This housing sits in the top of a palletizing robot's pedestal. It holds the turning axis's reducer and motor, and keeps their grease in. Heights are from the pedestal's top face, plan positions (x, y) from the turning axis, with x to the robot's rear.

- Pedestal: 534 mm bore, twelve M16 threads on a 566 mm circle, and a 10 mm locating pin on that circle at (0, −283).
- Reducer: seat at +20, spigot 440 mm reaching down to 0, 24 M12 screws on 482 mm.
- Centre gear: 252 mm across, from −44 to −20. Its hub bearing, 130 × 165 × 18, has its top at −60 and must slide in.
- Rotating cable tube, 95 mm, through the middle; seal 95 × 125 × 12.
- Motor: hangs at −100, 160 mm off centre, towards the robot's front; spigot 114.3, four M12 on 200 mm. Pinion 76 mm across, seal 80 × 100 × 10; both must come out downward.
- Gauge pin, 12 mm: comes down through the turret into the flange at (0, 283), when the axis stands at 0.
- Under the web, at −92: a cable bracket on two M6 screws at (170, ±38), and an earth terminal on one at (150, −110).
- Torque 7.8 kN m at peak, tipping about 12 kN m.
- Dusty hall; 60 a year.

Gears, seals and reducer all need true seats in one body, so I cast it in iron, in sand with one core, and bore it from both sides. The registers are ground.

A 20 mm flange, 604 mm across, lies on the pedestal and carries the reducer. The worst reducer screw sees 4 × 12,000 / (24 × 0.482) = 4.1 kN from tipping, which is little for M12. Below the flange, a wall of about 18 mm leads down to an 18 mm web. The wall stands at 214 mm radius inside, or more; the pinion reaches to 160 + 38 = 198.

A boss in the middle takes the bearing, with 0.02 mm of play so that it slides, and the tube's seal below it. The motor hangs on a pad about 185 mm square. Its seal bore, 100 mm wide, opens downward. The pinion, 76 mm across, passes the seal's 80 mm lip and the 88 mm hole above it. A 5 mm weep hole drains the room between seal and motor, and two M10 ports let grease in and out.

CAD program (FreeCAD, mm):

```python
"""Gear case. z = 0 is the floor, so the pedestal's top face lies at z = 645; x points to the robot's rear."""

import math
import FreeCAD as App
import Part
from FreeCAD import Vector


def polar(length, angle):
    """A point in a plane, at a distance and an angle from the origin; the angle rises from the plane's first axis."""
    return length * math.cos(math.radians(angle)), length * math.sin(math.radians(angle))


DRAFT, STOCK, LEAD_IN, EDGE_BREAK = 1.5, 3, 1, 0.4
CLOSE = 0.02
GUIDE_PLAY = 0.2
PITCH = {3: 0.5, 4: 0.7, 5: 0.8, 6: 1, 8: 1.25, 10: 1.5, 12: 1.75, 16: 2, 20: 2.5, 30: 1.5}
CLEARANCE = {3: 3.4, 4: 4.5, 5: 5.5, 6: 6.6, 8: 9, 10: 11, 12: 13.5, 16: 17.5, 20: 22}
MASTER = 12  # a reamed hole in the flange takes a gauge pin when the turning axis stands at 0
MOTOR_SQUARE, MOTOR_SPIGOT, MOTOR_CIRCLE, MOTOR_SCREW = 180, 114.3, 200, 12  # Main motor
MOTOR_SPIGOT_H = 4
DOWEL, DOWEL_L = 10, 24
PEDESTAL_TOP = 645
CASE_TOP = 665
CASE_D, CASE_SPIGOT, CASE_CIRCLE, CASE_FLOOR, MOTOR_1_Z = 604, 534, 566, 585, 545
NECK_SPIGOT = 440
NECK_CIRCLE = 482
MODULE = 2
WHEEL_TEETH = 124
PINION_TEETH = 36
MOTOR_1_X = -MODULE * (WHEEL_TEETH + PINION_TEETH) / 2
PINION_Z = 557
PINION_SEAL = (80, 100, 10)  # wider than the teeth, so that the motor comes out downward with its pinion; it is pressed in, and renewed, from below
WHEEL_BEARING, TUBE_SEAL = (130, 165, 18), (95, 125, 12)
TUBE_D = 100
UP = Vector(0, 0, 1)
DOWN = Vector(0, 0, -1)
FRONT = Vector(-1, 0, 0)


def spot(point, out):
    x_dir = Vector(0, 1, 0) if abs(out.x) > 0.5 else Vector(1, 0, 0)
    return App.Placement(Vector(*point), App.Rotation(x_dir, out.cross(x_dir), out, "ZXY"))


def shifted(at, u, v, w=0):
    return at * App.Placement(Vector(u, v, w), App.Rotation())


def lifted(at, height):
    return [lifted(a, height) for a in at] if isinstance(at, list) else shifted(at, 0, 0, height)


def flipped(at):
    return at * App.Placement(Vector(0, 0, 0), App.Rotation(Vector(1, 0, 0), 180))


def circle_of(at, d, count, start=0):
    return [shifted(at, *polar(d / 2, start + 360 * k / count)) for k in range(count)]


def points_on(at, points):
    return [shifted(at, u, v) for u, v in points]


def oblong(w, h, r, z=0):
    """A rectangle with rounded corners, as a wire."""
    u, v = w / 2 - r, h / 2 - r
    centres = [Vector(u, v, z), Vector(-u, v, z), Vector(-u, -v, z), Vector(u, -v, z)]
    arcs = [Part.makeCircle(r, c, UP, 90 * k, 90 * (k + 1)) for k, c in enumerate(centres)]
    edges = []
    for k, arc in enumerate(arcs):
        before = arcs[k - 1]
        edges.append(Part.makeLine(before.valueAt(before.LastParameter), arc.valueAt(arc.FirstParameter)))
        edges.append(arc)
    return Part.Wire(edges)


def tapered(w, h, r, at, height, edge=0, draft=DRAFT):
    """A rounded rectangle that stands on a spot and rises with draft; its top edge is rounded."""
    inset = height * math.tan(math.radians(draft))
    body = Part.makeLoft([oblong(w, h, r), oblong(w - 2 * inset, h - 2 * inset, r - inset, height)], True, True)
    if edge:
        body = body.makeFillet(edge, [e for e in body.Edges if e.CenterOfMass.z > height - 0.01])
    return body.transformed(at.toMatrix())


def chamfered(points):
    """A half section (r, z) or (r, z, chamfer) as plain points."""
    out = []
    for k, p in enumerate(points):
        for other in (points[k - 1], points[(k + 1) % len(points)]) if len(p) > 2 else ():
            share = p[2] / math.dist(p[:2], other[:2])
            out.append((p[0] + (other[0] - p[0]) * share, p[1] + (other[1] - p[1]) * share))
        out += [p] * (len(p) == 2)
    return out


def turned(points):
    """A half section revolved about z."""
    corners = [Vector(r, 0, z) for r, z in chamfered(points)]
    return Part.Face(Part.makePolygon(corners + corners[:1])).revolve(Vector(0, 0, 0), UP, 360)


def ring(bore, d, z0, z1):
    return turned([(bore / 2, z0), (d / 2, z0), (d / 2, z1), (bore / 2, z1)])


def placed(tool, spots):
    return [tool.transformed(at.toMatrix()) for at in (spots if isinstance(spots, list) else [spots])]


def point_of(drill):
    return drill / 2 / math.tan(math.radians(59))


def faced(spots, d, depth, inner=0):
    """A flat of diameter d; depth is the height that is cleared above it."""
    return placed(ring(inner, d, 0, depth), spots)


spigot = faced  # the same round a register of diameter inner


def bored(spots, d, depth):
    """A seat with a lead-in."""
    r = d / 2
    return placed(turned([(0, 0), (r + LEAD_IN, 0), (r, -LEAD_IN), (r, -depth), (0, -depth)]), spots)


trued = bored  # a register beyond the boring head's size, or in line with another: jig-ground in one holding


def drilled(spots, d, depth):
    return placed(ring(0, d, -depth, 0), spots)


stepped = drilled  # a further bore under a seat
tapped_through = drilled


def reamed(spots, d, depth):
    r, core, bottom = d / 2, d - 0.2, depth + 0.5
    return placed(turned([(0, 0), (r + EDGE_BREAK, 0), (r, -EDGE_BREAK), (r, -depth), (core / 2, -depth),
                          (core / 2, -bottom), (0, -bottom - point_of(core))]), spots)


def tapped(spots, d, depth):
    r, core, bottom = d / 2, round(d - PITCH[d] + 0.01, 1), depth + 3 * PITCH[d]
    return placed(turned([(0, 0), (r, 0), (r, -depth), (core / 2, -depth),
                          (core / 2, -bottom), (0, -bottom - point_of(core))]), spots)


def broken(at, d):
    """The edge break on the rim of a faced boss."""
    r = d / 2
    return placed(turned([(r - 2 * EDGE_BREAK, EDGE_BREAK), (r + EDGE_BREAK, -2 * EDGE_BREAK), (r + EDGE_BREAK, EDGE_BREAK)]), at)


CASE_SEAT = spot((0, 0, PEDESTAL_TOP), UP)
CASE_SCREWS = circle_of(CASE_SEAT, CASE_CIRCLE, 12, 15)
CASE_DOWEL = shifted(CASE_SEAT, 0, -CASE_CIRCLE / 2)
NECK_SEAT, MOTOR_1_SEAT = spot((0, 0, CASE_TOP), UP), spot((MOTOR_1_X, 0, MOTOR_1_Z), DOWN)
NECK_SCREWS = circle_of(NECK_SEAT, NECK_CIRCLE, 24, 7.5)
CASE_FLOOR_SEAT, CASE_WEB = spot((0, 0, CASE_FLOOR), UP), (MOTOR_1_Z + 8, MOTOR_1_Z + 26)
CASE_PORTS = [spot((40, way * 170, CASE_WEB[0]), DOWN) for way in (-1, 1)]  # grease inlet and drain
PINION_WAY, PINION_SEAL_Z = spot((MOTOR_1_X, 0, CASE_WEB[1] + 10), UP), PINION_Z + 2
PINION_SEAL_SEAT = lifted(MOTOR_1_SEAT, -MOTOR_SPIGOT_H - 1)
WEEP_HOLE = spot((MOTOR_1_X - MOTOR_SQUARE / 2 - 5, 0, MOTOR_1_Z + MOTOR_SPIGOT_H + 1), FRONT)  # drains the room between seal and motor
ZERO_1 = (0, CASE_CIRCLE / 2)
LUG_SEAT = spot((150, -110, CASE_WEB[0]), DOWN)  # earth
LOOM_SEAT = spot((170, 0, CASE_WEB[0]), DOWN) * App.Placement(Vector(0, 0, 0), App.Rotation(Vector(0, 0, 1), -90))
LOOM_SCREWS = [(u, 0) for u in (-38, 38)]


def gear_case_casting():
    low, high, wall = PEDESTAL_TOP - STOCK, CASE_TOP + STOCK, NECK_SPIGOT / 2 - STOCK
    casting = turned([(TUBE_D / 2 + 1, MOTOR_1_Z + 1), (74, MOTOR_1_Z + 1), (80, CASE_WEB[0]), (wall + 14, CASE_WEB[0], 8), (wall + 17, PEDESTAL_TOP - 32), (CASE_SPIGOT / 2 + STOCK - 1, PEDESTAL_TOP - 15),
                      (CASE_SPIGOT / 2 + STOCK, low), (CASE_D / 2, low), (CASE_D / 2 - 1, high), (wall, high), (wall - 3, CASE_WEB[1], 8),
                      (102, CASE_WEB[1], 4), (100, CASE_FLOOR + STOCK), (TUBE_D / 2 + 3, CASE_FLOOR + STOCK)])
    pad = tapered(MOTOR_SQUARE + 10, MOTOR_SQUARE + 10, 48, lifted(MOTOR_1_SEAT, -88), 88 + STOCK)
    pad = pad.cut(ring(0, 2 * wall + 8, CASE_WEB[0] + 4, CASE_TOP))
    land = tapered(175, 190, 40, spot((MOTOR_1_X + 4, 0, CASE_WEB[1] - 2), UP), 12, 3, 5)
    land = land.common(ring(190, 2 * wall + 10, 0, CASE_TOP))
    return casting.fuse(pad).removeSplitter().fuse(land).removeSplitter()


GEAR_CASE_CUTS = [
    tapped_through(CASE_PORTS, 10, CASE_WEB[1] - CASE_WEB[0]),
    faced(NECK_SEAT, CASE_D + 4, STOCK + 1, NECK_SPIGOT - 12), trued(NECK_SEAT, NECK_SPIGOT, 22), faced(CASE_FLOOR_SEAT, 206, STOCK + 1),
    trued(CASE_FLOOR_SEAT, WHEEL_BEARING[1] + CLOSE, WHEEL_BEARING[2]), stepped(lifted(CASE_FLOOR_SEAT, -WHEEL_BEARING[2]), WHEEL_BEARING[1] - 13, 1),
    bored(lifted(CASE_FLOOR_SEAT, -WHEEL_BEARING[2] - 1), TUBE_SEAL[1], TUBE_SEAL[2] + 1), bored(PINION_WAY, PINION_SEAL[0] + 8, PINION_WAY.Base.z - PINION_SEAL_Z),
    spigot(flipped(CASE_SEAT), CASE_D + 4, 16, CASE_SPIGOT - GUIDE_PLAY), faced(MOTOR_1_SEAT, 236, STOCK + 1),
    trued(MOTOR_1_SEAT, MOTOR_SPIGOT, MOTOR_SPIGOT_H + 1), bored(PINION_SEAL_SEAT, PINION_SEAL[1], PINION_SEAL_Z + PINION_SEAL[2] - PINION_SEAL_SEAT.Base.z), drilled(WEEP_HOLE, 5, 48),
    reamed(flipped(CASE_DOWEL), DOWEL, DOWEL_L / 2 + 1), reamed(points_on(NECK_SEAT, [ZERO_1]), MASTER, 14),
    drilled(lifted(CASE_SCREWS, CASE_TOP - PEDESTAL_TOP), CLEARANCE[16], CASE_TOP - PEDESTAL_TOP), tapped(NECK_SCREWS, 12, 22),
    tapped(circle_of(MOTOR_1_SEAT, MOTOR_CIRCLE, 4, 45), MOTOR_SCREW, 20), tapped([LUG_SEAT, *points_on(LOOM_SEAT, LOOM_SCREWS)], 6, 10.5),
    broken(NECK_SEAT, CASE_D - 2), broken(flipped(CASE_SEAT), CASE_D)]

result = gear_case_casting().cut([tool for tools in GEAR_CASE_CUTS for tool in tools]).removeSplitter()
Part.show(result)
```
